- 20,000 a year, for a small indoor servo. It closes the gear room and holds the upper ends of shaft and gear pins.
- Datum: output axis x = y = 0, tail toward −x, z from the servo's rear face; mm.
- The case below is 65 × 30, x −52 to 13, ending at z 29 with a 1 mm step, 26.8 wide. The step runs from x −50.4 to −1, with R11.5 corners at the tail and notches 6.4 wide round the M2 screws. The motor's tower, Ø26.2 at (−37, 0), rises to z 37.
- Bearing 8 × 16 × 5 from z 41.5. A Ø7.8 spline passes out to a Ø30 disc turning from z 50.5.
- Pin bushes: Ø4 × 2 at (−40.98, −6.53) and (−31.92, −2.2), Ø5 × 3 at (−22.97, 4.2), all from z 45; Ø5 × 3 at (−13.61, −3.7) from z 42.6.
- Wheels on these pins, in the same order: Ø12.1 at z 37.5 to 39.5, Ø16.3 at z 42.6 to 44.6, Ø17.8 at z 39.7 to 42.2, Ø18.7 at z 34.8 to 39.3. On the shaft: Ø21.8 at z 25.4 to 34.4.
- M2.5 case screws at x −49.25 and 10.25, y ±12; M2 screws at (−23.5, −11.7), (−10.5, 11.7).
- A bracket lies on z 48, from the tail to x −32.75, with M2.5 screws at (−37.25, ±12).
- Stall: 520 N on the bearing, 550 N on the last bush, 425 N at each bracket screw. Warm gears, changing humidity.

Five seats must stay in line with the case below while the air turns damp and the gears warm up. I mould the cover in PBT-GF30, which takes up almost no water. Moulding alone won't hold the seats' spacing, so the bearing and bush seats are cut afterwards in one set-up from the rim. The bearing seat is 0.06 mm under size, to keep its grip when the plastic grows.

Walls are 1.5 mm and the roof 2 mm, with 0.6 degrees of draft. The bearing housing is 19 mm across; 1.1 mm ribs tie it to the walls and to the last pin's boss, which take the highest loads. The third bush reaches z 48, so an 8 mm pad on the roof covers it.

The roof steps down to z 44.5 at the corners, which sinks the case screws' heads below the bracket. Two blind holes, 3.5 mm across and 5 mm deep, take heat-set brass inserts for the bracket.

The part in build123d (millimetres):

```python
"""Gear cover. As moulded, the seats of the bearing and the bushes carry `stock`; they are then cut in one set-up."""

import math
from build123d import *

CASE_L, CASE_W, CASE_H, CASE_R = 65, 30, 48, 2.5
NOSE = 13  # output axis to the near end
CASE_X = NOSE - CASE_L / 2  # middle of the case
GEAR_SEAM = 29
EAVES = 44.5
BEVEL_W, BEVEL_H = 1.5, CASE_H - EAVES  # round the roof
ROOF_NOSE_R = 11
BLEND_R = 0.8
BOSS_BLEND_R = 0.3
DRAFT = 0.6
WALL, ROOF = 1.5, 2
LEAD_IN = 0.3
PATTERN = 24  # between the two rows of screws and inserts
CORNER_PITCH = 59.5
TAIL_X = CASE_X - CORNER_PITCH / 2
ROWS = (-PATTERN / 2, PATTERN / 2)
CORNERS = [(x, y) for x in (TAIL_X, TAIL_X + CORNER_PITCH) for y in ROWS]
ROOF_INSERTS = [(TAIL_X + PATTERN / 2, y) for y in ROWS]
COVER_SCREWS = [(-23.5, -11.7), (-10.5, 11.7)]  # one on each side
M2 = 2
INSERT_D = 3.5
INSERT_BOSS_D = 5.6
INSERT_HOLE_L, INSERT_BOSS_L = 5, 6  # blind holes for heat-set inserts, and their bosses
COVER_SCREW_Z, COVER_SCREW_BORE, COVER_SCREW_BOSS_D = 45.5, 4.3, 6.1
PILLAR_D = 4.9
HEAD_NOTCH_R = 3  # the roof stands this far from each case screw
SHIFT = 0.3
MODULE = (0.3, 0.3, 0.4, 0.5, 0.6)
PINION_TEETH = (12, 14, 12, 13, 12)
WHEEL_TEETH = (39, 53, 43, 36, 35)
CENTRES = [m * (p + w) / 2 for m, p, w in zip(MODULE, PINION_TEETH, WHEEL_TEETH)]
PINIONS = {1: (2, 5.3, 4.5, 4.43, 3.4, 0.3), 2: (2, 5.4, 5.2, 5.13, 3.9, 0.2), 3: (3, 4.9, 7, 6.1, 4.6, 2.6), 4: (3, 9.6, 7.8, 6.7, 5.5, 3.1)}
COVER_FIT = 0.06
BUSH_WALL, BUSH_PROUD, BUSH_BOSS_WALL = 1, 0.3, 1.5
BUSH_L = {2: 2, 3: 3}  # by pin
BUSH_Z = {1: 45, 2: 45, 3: 45, 4: 42.6}  # each gear has 0.2 of end float
BUSH_PAD_D = 8  # on the roof, over the third pin
WHEEL_ROOM = 0.4  # between the second wheel and the insert's boss beside it
MOTOR_AT = Vector(-37, 0)


def stepped(start, distance, y):
    """The point at that distance from start, toward the tail, that lies at y."""
    return Vector(start.X - math.sqrt(distance**2 - (y - start.Y) ** 2), y)


def apex(a, reach_a, b, reach_b):
    """The point at the two distances from a and b, to the right of the line from a to b."""
    span = (b - a).length
    angle = math.degrees(math.acos((reach_a**2 + span**2 - reach_b**2) / (2 * reach_a * span)))
    return a + ((b - a).normalized() * reach_a).rotate(Axis.Z, -angle)


AXES = {0: MOTOR_AT, 5: Vector(0, 0)}
AXES[4] = stepped(AXES[5], CENTRES[4], -3.7)
AXES[3] = stepped(AXES[4], CENTRES[3], 4.2)
AXES[2] = stepped(AXES[3], CENTRES[2], -2.2)
AXES[1] = apex(AXES[0], CENTRES[0], AXES[2], CENTRES[1])
BAY_W = CASE_W - 2 * WALL
BEARING = (8, 16, 5, 10.6)
UPPER_BEARING_Z = 41.5
TURRET_D, TURRET_H, SHAFT_HOLE, RING_RELIEF_D, RING_RELIEF_H, RIB_T = 19, 1, 8.3, 13, 0.5, 1.1
BRACKET_HOLE = 2.7
UP = (Align.CENTER, Align.CENTER, Align.MIN)
DOWN = (Align.CENTER, Align.CENTER, Align.MAX)


def level(z):
    return Plane.XY.offset(z)


def tip_d(module, teeth, shift):
    return module * (teeth + 2 + 2 * shift)


def case_outline(inset=0, radius=CASE_R):
    with BuildSketch() as outline:
        with Locations((CASE_X, 0)):
            RectangleRounded(CASE_L - 2 * inset, CASE_W - 2 * inset, radius)
    return outline.sketch


def drafted(height):
    return height * math.tan(math.radians(DRAFT))


def boss(root, end, d, places, blend=0):
    """Drafted bosses, or the core pins of holes: d across at their end, wider at their root."""
    low, high = sorted((root, end))
    radii = (d / 2 + drafted(high - low), d / 2)[:: 1 if end > root else -1]
    with BuildPart() as bosses:
        with Locations(level(low)), Locations(*places):
            Cone(*radii, high - low, align=UP)
        if blend:
            fillet(bosses.edges().group_by(Axis.Z)[-1 if end > root else 0], blend)
    return bosses.part


def cover_sides(seam, eaves):
    """A cover's drafted outside, from its seam to its eaves."""
    with BuildPart() as sides:
        extrude(level(seam) * case_outline(), eaves - seam, taper=DRAFT)
    return sides.part


def roof_outline(inset):
    """The gear cover's roof is square at the tail and follows the output gear at the nose."""
    with BuildSketch() as outline:
        with Locations((CASE_X, 0)):
            Rectangle(CASE_L - 2 * inset, CASE_W - 2 * inset)
        fillet(outline.vertices().group_by(Axis.X)[0], CASE_R)
        fillet(outline.vertices().group_by(Axis.X)[-1], ROOF_NOSE_R - inset)
    return outline.sketch


def head_notches(grow=0):
    """Where the roof steps down for the heads of the case screws."""
    with BuildSketch() as notches:
        with Locations(*[(x + math.copysign(HEAD_NOTCH_R, x - CASE_X), y + math.copysign(HEAD_NOTCH_R, y)) for x, y in CORNERS]):
            RectangleRounded(4 * HEAD_NOTCH_R + 2 * grow, 4 * HEAD_NOTCH_R + 2 * grow, HEAD_NOTCH_R + grow)
    return notches.sketch


def attic(wall, floor, ceiling):
    """The room under the roof, which keeps clear of the notches."""
    with BuildPart() as room:
        extrude(level(floor) * roof_outline(wall), ceiling - floor, taper=8)
        extrude(level(floor) * head_notches(wall - 0.5), ceiling - floor, taper=-3, mode=Mode.SUBTRACT)
    return room.part


stock = 0

ceiling, seat_d = CASE_H - ROOF, BEARING[1] - COVER_FIT
lean, knee = drafted(EAVES - GEAR_SEAM), EAVES - WALL
with BuildPart() as cover:
    add(cover_sides(GEAR_SEAM, EAVES))
    loft([level(EAVES) * roof_outline(lean), level(CASE_H) * roof_outline(BEVEL_W)], ruled=True)
    fillet(cover.edges().group_by(Axis.Z)[-1], BLEND_R)
    extrude(level(EAVES) * head_notches(), BEVEL_H, taper=-3, mode=Mode.SUBTRACT)
    # the gear room, and the pillars of the case screws in its corners
    extrude(level(GEAR_SEAM) * case_outline(WALL, 1), knee - GEAR_SEAM, taper=DRAFT, mode=Mode.SUBTRACT)
    add(attic(WALL + 0.5, knee, ceiling), mode=Mode.SUBTRACT)
    add(boss(knee, GEAR_SEAM, PILLAR_D, CORNERS))
    # bosses of the bracket's inserts and of the cover screws, which break through the bevel
    add(boss(EAVES, CASE_H, INSERT_BOSS_D, ROOF_INSERTS, BOSS_BLEND_R))
    add(boss(EAVES, CASE_H - INSERT_BOSS_L, INSERT_BOSS_D, ROOF_INSERTS))
    add(boss(GEAR_SEAM, BUSH_Z[2], tip_d(MODULE[1], WHEEL_TEETH[1], -SHIFT) + 2 * WHEEL_ROOM, [AXES[2]]), mode=Mode.SUBTRACT)
    add(boss(EAVES, CASE_H, COVER_SCREW_BOSS_D, COVER_SCREWS, BOSS_BLEND_R))
    add(boss(EAVES, GEAR_SEAM, COVER_SCREW_BOSS_D - 0.4, COVER_SCREWS))
    # housing of the upper bearing; it and the last pin's boss are ribbed to the walls and to each other
    with Locations(level(CASE_H)):
        Cone(TURRET_D / 2, TURRET_D / 2 - TURRET_H, TURRET_H, align=UP)
    add(boss(ceiling, UPPER_BEARING_Z, TURRET_D, [AXES[5]]))
    with BuildSketch(level(ceiling)):
        with Locations(AXES[5], (AXES[4].X, 0)):
            Rectangle(RIB_T, BAY_W)
        Rectangle(CENTRES[4], RIB_T, math.degrees(math.atan2(AXES[4].Y, AXES[4].X)), align=(Align.MIN, Align.CENTER))
        Rectangle(NOSE - WALL, RIB_T, align=(Align.MIN, Align.CENTER))
    extrude(amount=knee - ceiling, taper=1)
    with Locations(level(UPPER_BEARING_Z)):
        Cylinder(seat_d / 2 - stock, BEARING[2] - stock, align=UP, mode=Mode.SUBTRACT)
        Cylinder(RING_RELIEF_D / 2, BEARING[2] + RING_RELIEF_H, align=UP, mode=Mode.SUBTRACT)
        Cone(seat_d / 2 + LEAD_IN, seat_d / 2 - LEAD_IN, 2 * LEAD_IN, align=UP, mode=Mode.SUBTRACT)
        Hole(SHAFT_HOLE / 2)
    # bosses of the pin bushes
    add(boss(CASE_H, CASE_H + TURRET_H, BUSH_PAD_D, [AXES[3]], BOSS_BLEND_R))
    for n, (bore, *_) in PINIONS.items():
        add(boss(ceiling, BUSH_Z[n] + BUSH_PROUD, bore + 2 * (BUSH_WALL + BUSH_BOSS_WALL), [AXES[n]]))
    for n, (bore, *_) in PINIONS.items():
        with Locations(level(BUSH_Z[n])), Locations(AXES[n]):
            Cylinder(bore / 2 + BUSH_WALL - stock, BUSH_L[bore] - stock, align=UP, mode=Mode.SUBTRACT)
    with Locations(level(ceiling)), Locations(AXES[4]):
        Cylinder(PINIONS[4][0] / 2 + LEAD_IN, ceiling - BUSH_Z[4], align=DOWN, mode=Mode.SUBTRACT)
    # screw holes
    add(boss(GEAR_SEAM, EAVES, BRACKET_HOLE, CORNERS), mode=Mode.SUBTRACT)
    add(boss(GEAR_SEAM, COVER_SCREW_Z, M2 + 0.2, COVER_SCREWS), mode=Mode.SUBTRACT)
    with Locations(level(CASE_H)):
        with Locations(*ROOF_INSERTS):
            Hole(INSERT_D / 2, INSERT_HOLE_L)
        with Locations(*COVER_SCREWS):
            Hole(COVER_SCREW_BORE / 2, CASE_H - COVER_SCREW_Z)

result = cover.part
```
